Design the lid of a robot's cleaning station, which covers two water tanks and a dust bag and is lifted by hand from the front. The station is 420 mm wide and 252 mm deep in plan, with corner radii of 24 mm at the front and 22 at the rear. Two lugs on its deck, each 11 mm wide and 137 mm either side of the middle, hold steel pins 3 mm thick and 30 mm long. The pins' axis lies 4.5 mm inside the rear face and 4.5 mm below the deck's rim. Slots 31.4 mm wide leave room round the lugs. Opened just past upright, the lid must rest against the rear cover's back face, about 10 mm below its top edge. Its underside also carries a shallow cup that closes the bag's well, 118.6 x 176.6 mm inside with corner radii of 15.3 mm, and centred 105 mm behind the front face. Splashes and floor cleaner reach it. Yearly need: 60,000.

One moulded ABS plate does this, 3 mm thick, with its upper edge rounded by 1 mm. It follows the station's plan, so it needs no separate frame.

At each lug two leaves, 3.9 mm wide, hang down on either side and are bored 3.2 mm for the 3 mm pin. The nearer leaf clears the lug by 0.3 mm, and all four end within the pin's 30 mm. Side pins in the mould form the bores. The plate is 0.75 mm thicker in front of the hinges, where it bends most when the open lid is pushed back against its stop.

With the axis close to the rear face, the lid swings to 101 degrees, where its own weight keeps it against the rear cover. Two round feet near the front corners, 1 mm high, set the gap to the rim. A rib 2 mm deep locates the cup from inside, with 0.25 mm of play a side.

A front edge that is flush with the station's face and only 1 mm above the rim gives the hand no hold. So the plate has a lip in the middle of that edge, 80 mm wide and standing 8 mm out, for the fingers to lift.

The model, in build123d:

```python
"""Station lid, shut, where it sits on the station: x from the middle, y backward from 42 mm behind the front face, z up from the floor."""

from functools import cache
from math import atan2, cos, radians, tan
from build123d import *

HALF, FRONT, REAR, HEIGHT = 210, -42, 210, 460
FRONT_CORNER, REAR_CORNER = 24, 22
RIM = HEIGHT - 4
BAG_WELL = (-62, 62, -28, 154)
LID_MARKS = [(100, -27), (190, 112)]
LIP_HALF, LIP_OUT, LIP_CORNER = 40, 8, 3  # the fingers lift the lid by this lip
HINGE_X = 137
HINGE = (205.5, 451.5)
HINGE_HALF = 15
LUG_HALF = 5.5
SIDES = {1: "right", -1: "left"}  # as seen from the front


def outline(*corners):
    """A closed outline through corners (u, v) or (u, v, radius), anticlockwise. Calling it with a distance grows it."""

    def edges(grow=0):
        arcs = []
        for a, b, c in zip((corners[-1], *corners), corners, (*corners[1:], corners[0])):
            into, out = (Vector(q[0] - p[0], q[1] - p[1]).normalized() for p, q in ((a, b), (b, c)))
            turn = atan2(into.cross(out).Z, into.dot(out))
            away = (Vector(into.Y, -into.X) + Vector(out.Y, -out.X)).normalized()
            at = Vector(b[0], b[1]) + away * (grow / cos(turn / 2))
            r = b[2] + grow * (1 if turn > 0 else -1) if len(b) > 2 and b[2] else 0
            leg, sag = r * abs(tan(turn / 2)), r * (1 / cos(turn / 2) - 1) * (1 if turn > 0 else -1)
            arcs.append((at - into * leg, at - away * sag, at + out * leg))
        return linked(arcs)

    return edges


def linked(arcs):
    edges = []
    for arc, following in zip(arcs, (*arcs[1:], arcs[0])):
        edges += [e for e in (arc, (arc[2], following[0])) if (e[0] - e[-1]).length > 1e-6]
    return edges


def rect(u0, u1, v0, v1, r=0):
    (u0, u1), (v0, v1) = sorted((u0, u1)), sorted((v0, v1))
    return outline((u0, v0, r), (u1, v0, r), (u1, v1, r), (u0, v1, r))


def sketch(shape, grow=0, flip=1):
    runs = [[Vector(p.X, flip * p.Y) for p in run[::flip]] for run in shape(grow)[::flip]]
    wire = Wire([Edge.make_three_point_arc(*run) if len(run) == 3 else Edge.make_line(*run) for run in runs])
    return Face(wire)


ALONG = {"x": (Plane.YZ, 1), "y": (Plane.XZ, -1), "z": (Plane.XY, 1)}


def prism(shape, start, end, draft=0, along="z", grow=0):
    """The outline extruded from start to end; it narrows by the draft in degrees, or widens if that is negative."""
    plane, way = ALONG[along]
    start, end = way * start, way * end
    if draft < 0:
        start, end, draft, grow = end, start, -draft, grow + abs(end - start) * tan(radians(-draft))
    face, reach = sketch(shape, grow, 1 if end > start else -1), (0, 0, abs(end - start))
    solid = Solid.extrude_taper(face, reach, draft) if draft else Solid.extrude(face, reach)
    return solid.moved(plane.location * Location((0, 0, start), (0 if end > start else 180, 0, 0)))


def block(x0, x1, y0, y1, z0, z1, draft=0):
    return prism(rect(x0, x1, y0, y1), z0, z1, draft)


def rod(u, v, d, start, end, draft=0, along="z"):
    """A cylinder, or with draft a cone that has diameter d at its start."""
    plane, way = ALONG[along]
    length, seat = abs(end - start), Plane(plane.from_local_coords((u, v, way * start)), plane.x_dir, plane.z_dir * way * (end - start))
    return Solid.make_cone(d / 2, d / 2 - length * tan(radians(draft)), length, seat) if draft else Solid.make_cylinder(d / 2, length, seat)


def put(*solids):
    add(list(solids))


def cut(*solids):
    add(list(solids), mode=Mode.SUBTRACT)


def both(places):
    return [(s * x, y) for x, y in places for s in (1, -1)]


LIP = [(-LIP_HALF, FRONT, LIP_CORNER), (-LIP_HALF, FRONT - LIP_OUT, LIP_CORNER), (LIP_HALF, FRONT - LIP_OUT, LIP_CORNER), (LIP_HALF, FRONT, LIP_CORNER)]
LID_PLAN = outline((-HALF, FRONT, FRONT_CORNER), *LIP, (HALF, FRONT, FRONT_CORNER), (HALF, REAR, REAR_CORNER), (-HALF, REAR, REAR_CORNER))  # the station's plan and the lip
SEAL = rect(*BAG_WELL, 18)


@cache
def make_station_lid():
    under, (y, z) = RIM + 1, HINGE
    with BuildPart() as lid:
        with BuildSketch(Plane.XY.offset(under)):
            add(sketch(LID_PLAN))
        extrude(amount=HEIGHT - under)
        fillet(lid.edges().group_by(Axis.Z)[-1], 1)
        put(prism(SEAL, under, under - 2, 0.5, grow=-2.95), *[rod(x, v, 8, under, RIM) for x, v in both([(195, -27)])])  # the rib locates the bag's cover
        cut(prism(SEAL, under, under - 2, -0.5, grow=-4.5), *[rod(x, v, 10, under, under + 0.2) for x, v in both(LID_MARKS)])
        put(*[prism(rect(s * 66, s * 196, 130, y - 2.6, 8), under, under - 0.75) for s in SIDES])  # thicker where the hinges load it
        knuckle = prism(outline((y - 3.2, z - 3.3, 3.1), (y + 3.2, z - 3.3, 3.1), (y + 3.4, under), (y - 3.4, under)), -HALF, HALF, along="x")
        for x, k in ((s * HINGE_X, k) for s in SIDES for k in (-1, 1)):
            put(*[leaf for u in (LUG_HALF + 0.3, HINGE_HALF - 3.9) for leaf in (knuckle & block(x + k * u, x + k * (u + 3.9), 190, 220, under, 440, 1)).solids()])
        cut(rod(y, z, 3.2, -HALF, HALF, along="x"))
    return lid.part


result = make_station_lid()
```
